Design the guides between which a plug-in control unit slides into an instrument's front panel, one above and one below. A single part for both places is wanted: 600 a year.

Datum: centre of the panel's opening, on the panel's inner face.
- The unit's body is 112 mm high and reaches 51 mm behind the panel. It stands right of centre, between x = 2 and x = 105.
- The opening is 216 wide and 128 high.
- M4 studs come through the panel at x = ±105, 71 mm above and below centre.
- The lower guide also carries two cable saddles, each held by one M4 screw: at x = −90, 23 mm behind the panel, and at x = −83, 38 mm behind it.
- The unit is light and is pulled out only for service. Dry indoor air.

An angle does this job: one leg on the panel, the other under or over the unit. I laser it from 1.5 mm 5052 aluminium and bend it once.

The sliding leg lies 56.5 mm from centre. Two guides are then 113 mm apart and give the 112 mm body 0.5 mm of play on each side. It is 55 mm deep, so it covers the whole 51 mm of the body. The foot runs out to 78 mm and overlaps the panel by 14 mm beyond the opening. Its two 4.5 mm holes drop over the studs. The part is 228 mm long, enough to reach past both of them.

A 1.5 mm sheet holds only two turns of an M4 thread, so the saddle holes are 5.4 mm for pressed-in nuts. Both guides have these holes. In the upper one they stay empty, which costs less than keeping two parts.

CAD program (CadQuery, mm):

```python
"""Rack guide, drawn as the lower one: from the centre of the opening y runs down, and z runs back from the panel's inner face.

The upper one is the same part turned half round about z.
"""

import math

import cadquery as cq

DEPTH = 585
SHEET = 1.5
BEND_R = 1.5
RAIL = (228, 20, 4)
STUD_PITCH = (210, 142)
CASSETTE = (102, 112, 56)
GUIDE_Y, GUIDE_TOP, GUIDE_L = CASSETTE[1] / 2 + 0.5, 78, 55  # the cassette slides between two guides
GUIDE_TIES = {"bay": (-90, -278, 180), "jacket": (-76, -246, -45)}  # on the lower guide: x, place from the middle of the cabinet's depth (front negative), heading of the wires
REACH = 10
CLEAR, CLINCH = {2.5: 2.9, 3: 3.4, 4: 4.5, 5: 5.5, 6: 6.6}, {3: (4.2, 6.3, 1.5), 4: (5.4, 7.9, 2), 5: (6.4, 8.7, 2)}


def saddle_screw(x, y, heading):
    angle = math.radians(heading)
    return x + REACH * math.sin(angle), y - REACH * math.cos(angle)


outer_r = BEND_R + SHEET

guide = (
    cq.Workplane("YZ")
    .moveTo(GUIDE_Y, GUIDE_L)
    .lineTo(GUIDE_Y, outer_r)
    .tangentArcPoint((outer_r, -outer_r))
    .lineTo(GUIDE_TOP, 0)
    .lineTo(GUIDE_TOP, SHEET)
    .lineTo(GUIDE_Y + outer_r, SHEET)
    .tangentArcPoint((-BEND_R, BEND_R))
    .lineTo(GUIDE_Y + SHEET, GUIDE_L)
    .close()
    .extrude(RAIL[0] / 2, both=True)
)

stud_holes = (
    cq.Workplane("XY")
    .pushPoints([(i * STUD_PITCH[0] / 2, STUD_PITCH[1] / 2) for i in (-1, 1)])
    .circle(CLEAR[4] / 2)
    .extrude(SHEET, both=True)
)

# the lower guide carries two saddles
saddle_holes = (
    cq.Workplane("XZ", origin=(0, GUIDE_Y, DEPTH / 2 - SHEET))
    .pushPoints([saddle_screw(*tie) for tie in GUIDE_TIES.values()])
    .circle(CLINCH[4][0] / 2)
    .extrude(-2 * SHEET)
)

result = guide.cut(stud_holes).cut(saddle_holes)
```
